In a soft therapy glove each finger joint has its own sleeve. This one covers the middle joint of the index and ring fingers and has to let it bend 80°.

Positions from the knuckle, along the finger:
- Joint at 38 mm, its axis up to 7° off square to the row of studs on the back.
- The sleeve behind ends at 30 mm, is 22 mm inside and is sewn to this one.
- A steel ring, 21 mm outside, lies within this sleeve from 45 to 53 mm and is glued to it. The next sleeve starts at 54 mm.
- A stud stands on the back at 49 mm: collar 7.6 mm, with a flange 9 mm across and 0.4 mm thick inside.
- Two ceramic eyes are sewn on at 49 mm, 50° to either side of the palm line.

The sleeve is worn over a thin glove and wiped clean. 50 a year.

Bending is the hard part. The back of the sleeve lies 11.4 mm from the joint axis, so 80° asks for 16 mm more length, and only 15 mm of cloth is free between the seam and the ring. No knit doubles its length comfortably.

So the back is slit across the joint through 160° and gapes. At the slit's ends the cloth still stretches by 4.4 mm in 15, just under 30 %, which a coated stretch knit can follow.

The sleeve is laser cut from 0.5 mm knit and rolled, with its seam on the palm side. Its 21 mm bore fits the ring, and its 22 mm outside fits the sleeve behind. It runs from 20 to 54 mm, which gives a 10 mm lap for sewing.

The back has an 8 mm flat, raised 0.4 mm for the stud's flange. The 7.3 mm buttonhole grips the collar. Three thread-thin ties keep the slit shut until the sleeve is sewn, and are then snipped.

CAD program (FreeCAD, mm):

```python
"""Middle tube."""

import math
import FreeCAD as App
import Part
from FreeCAD import Vector

CLOTH_T, LAP, SEAM_GAP, BACK_FLAT, BACK_CORNER = 0.5, 10, 0.2, 8, 2
SLIT_W, SLIT_ANGLE = 0.5, 160
SLIT_TIE_ANGLE = 2  # thread-thin ties keep a slit shut while the tube is formed and sewn, and are snipped afterwards
BUTTONHOLE_D = 7.3
TIP_WALL = 1
STUD_FLANGE_T = 0.4
TIP_BORE = 18
KNUCKLE_BONE = 38
STUDS = (25, 11)

slit = KNUCKLE_BONE
stud = KNUCKLE_BONE + STUDS[1]
start, end = STUDS[0] - LAP / 2, stud + LAP / 2
bore = TIP_BORE + 2 * TIP_WALL + 2 * CLOTH_T
ORIGIN, X_AXIS = Vector(0, 0, 0), Vector(1, 0, 0)


def tube_route():
    """Round the digit from the seam on its palm side: y toward the palm. The back lies flat on the stud's flange."""
    radius = (bore + CLOTH_T) / 2
    side, seam = (Vector(start, 0, 0), radius), math.hypot(radius, 1)
    back = [(Vector(start, BACK_CORNER - radius - STUD_FLANGE_T, across * BACK_FLAT / 2), BACK_CORNER) for across in (1, -1)]
    return belt((Vector(start, seam, SEAM_GAP / 2), 0), side, *back, side, (Vector(start, seam, -SEAM_GAP / 2), 0))


def slit_cuts(runs):
    """From angle to angle, counted from the palm side."""
    ties = [math.degrees(math.atan2(a.z + b.z, a.y + b.y)) % 360 for a, b, _ in runs[1:-1]]
    first = 180 - SLIT_ANGLE / 2
    ends = [first, *(tie + side * SLIT_TIE_ANGLE / 2 for tie in ties for side in (-1, 1)), first + SLIT_ANGLE]
    return list(zip(ends[::2], ends[1::2]))


def belt(*circles):
    """The centre line of webbing that passes round circles (centre, radius), turning left; its two ends have no radius.
    Gives for each straight run its start, its end and the direction to its right."""
    runs = []
    for (a, ra), (b, rb) in zip(circles, circles[1:]):
        heading = math.atan2(b.z - a.z, b.y - a.y) - math.asin((rb - ra) / (b - a).Length)
        right = Vector(0, math.sin(heading), -math.cos(heading))
        runs.append((a + right * ra, b + right * rb, right))
    return runs


def webbing_side(runs, offset):
    """The edges of one side of the webbing, from its start to its end."""
    a, b, right = runs[0]
    edges = [Part.LineSegment(a + right * offset, b + right * offset).toShape()]
    for (_, meets, right), (leaves, b, next_right) in zip(runs, runs[1:]):
        # the bend's centre lies where the normals of its two runs cross
        radius = (leaves - meets).Length / (next_right - right).Length
        centre = meets - right * radius
        middle = centre + (right + next_right).normalize() * (radius + offset)
        edges.append(Part.Arc(meets + right * offset, middle, leaves + next_right * offset).toShape())
        edges.append(Part.LineSegment(leaves + next_right * offset, b + next_right * offset).toShape())
    return edges


def webbing(runs, thickness, width):
    outer, inner = webbing_side(runs, thickness / 2), webbing_side(runs, -thickness / 2)
    first_end, last_end = [
        Part.LineSegment(point + right * (thickness / 2), point - right * (thickness / 2)).toShape()
        for point, right in ((runs[0][0], runs[0][2]), (runs[-1][1], runs[-1][2]))
    ]
    return Part.Face(Part.Wire([*outer, last_end, *reversed(inner), first_end])).extrude(Vector(width, 0, 0))


route = tube_route()
part = webbing(route, CLOTH_T, end - start)
part = part.cut(Part.makeCylinder(BUTTONHOLE_D / 2, bore, Vector(stud, 0, 0), Vector(0, -1, 0)))

near, far = bore / 4, bore * 3 / 4
section = Part.Face(Part.makePolygon([
    Vector(slit - SLIT_W / 2, near, 0),
    Vector(slit + SLIT_W / 2, near, 0),
    Vector(slit + SLIT_W / 2, far, 0),
    Vector(slit - SLIT_W / 2, far, 0),
    Vector(slit - SLIT_W / 2, near, 0),
]))
for first, last in slit_cuts(route):
    part = part.cut(section.rotated(ORIGIN, X_AXIS, first).revolve(ORIGIN, X_AXIS, last - first))

result = part
Part.show(result)
```
